A ball screw is driven through a sliding disc that forgives offset between motor and screw. This part is the half that sits on the screw and takes the torque from the disc.

Measure from the disc's middle plane, toward the screw. The screw's end is plain, 8.98 mm, and starts at 0.2. The disc is 17.6 across and 3 thick, with a tongue 17.2 × 3.42 standing 2 out of this face, corners R1.3. It must be able to shift 0.4 mm any way across, with 0.2 of room endwise, and must not fall out. The motor's half ends 0.4 on the other side of the plane.

Torque is 0.36 N m at 600 rpm and 1 N m in a stall. A lock nut begins at 16.7, and a fixed surface lies 18.5 below the axis. It has to come off with a hexagon key and leave the screw unmarked. 5,000 a year.

With no flat or key on the screw, the hub has to grip by friction, and a set screw would mark the journal. So it is a clamp: a 0.8 mm slit through one wall, closed by an M2.5 screw 7.1 mm from the axis. At 1 N m that screw pulls about 2 kN. Some 0.4 closes the bore, and with a lever of 2 and friction of 0.12 on 9 mm I estimate 1.7 N m of grip against 1.

It is turned from 6061-T6, 20 across and 12.1 long. A recess 18.4 wide and 1.3 deep lets the disc shift 0.4 and keeps it in with its rim. In the recess floor a milled groove, 18 × 3.5 and 2 deep, takes the tongue with 0.08 of play.

The groove lies 45 degrees from the slit. The clamp screw sits 7 from the disc's middle, which leaves 0.8 between its counterbore and the groove's floor.

CAD program (CadQuery, mm):

```python
"""Coupling."""

import cadquery as cq

EDGE = 0.3  # broken edges and lead-ins
CLEARANCE = {2.5: 2.9, 3: 3.4, 4: 4.5}
COUNTERBORE = {2.5: 5, 3: 6, 4: 7.5}
DRIVE_D = 9
COUPLING_D = 20
COUPLING_L = 25
SLIT_W = 0.8
SEAM = 0.8
HUB_L = (COUPLING_L - SEAM) / 2
CLAMP_OFFSET, CLAMP_SEAT, CLAMP_Z = 7.1, 2.8, 7  # clamp screws: from the axis, from the slit to the head, and from the seam's middle
DISC_D, DISC_T = 17.6, 3
DISC_FLOAT, DISC_END_PLAY = 0.4, 0.2  # the offset that it takes between the shafts, and its room at each face
HUB_RECESS_D, HUB_RECESS = DISC_D + 2 * DISC_FLOAT, (DISC_T - SEAM) / 2 + DISC_END_PLAY
HUB_GROOVE, HUB_GROOVE_TURN = (18, 3.5, 1.3), 45  # length, width, corner radius; degrees from the slit
DISC_TONGUE_H = 2


def bore(d, depth, edge=EDGE):
    """A flat-bottomed bore with a lead-in, as a tool that goes down from z = 0."""
    return (
        cq.Workplane("XZ")
        .polyline([(0, 0), (d / 2 + edge, 0), (d / 2, -edge), (d / 2, -depth), (0, -depth)])
        .close()
        .revolve(360, (0, 0), (0, 1))
    )


shaft_d = DRIVE_D
rim = SEAM / 2

hub = (
    cq.Workplane("XY", origin=(0, 0, rim))
    .circle(COUPLING_D / 2)
    .extrude(HUB_L)
    .faces(">Z")
    .edges()
    .chamfer(EDGE)
)
hub = hub.cut(bore(shaft_d, HUB_L).translate((0, 0, COUPLING_L / 2)))
hub = hub.cut(
    bore(HUB_RECESS_D, HUB_RECESS).rotate((0, 0, 0), (1, 0, 0), 180).translate((0, 0, rim))
)

groove_l, groove_w, groove_r = HUB_GROOVE
groove = (
    cq.Workplane("XY", origin=(0, 0, rim + HUB_RECESS))
    .rect(groove_l, groove_w)
    .extrude(DISC_TONGUE_H)
    .edges("|Z")
    .fillet(groove_r)
    .rotate((0, 0, 0), (0, 0, 1), -HUB_GROOVE_TURN)
)
hub = hub.cut(groove)

slit = (
    cq.Workplane("XY", origin=(0, 0, rim))
    .center(COUPLING_D / 2, 0)
    .rect(COUPLING_D, SLIT_W)
    .extrude(HUB_L)
)
hub = hub.cut(slit)

clamp = cq.Workplane("ZX", origin=(CLAMP_OFFSET, CLAMP_SEAT, CLAMP_Z))
hub = (
    hub.cut(clamp.circle(COUNTERBORE[2.5] / 2).extrude(COUPLING_D))
    .cut(clamp.circle(CLEARANCE[2.5] / 2).extrude(-CLAMP_SEAT))
    .cut(clamp.circle(2.5 / 2).extrude(-COUPLING_D))
)

result = hub
```
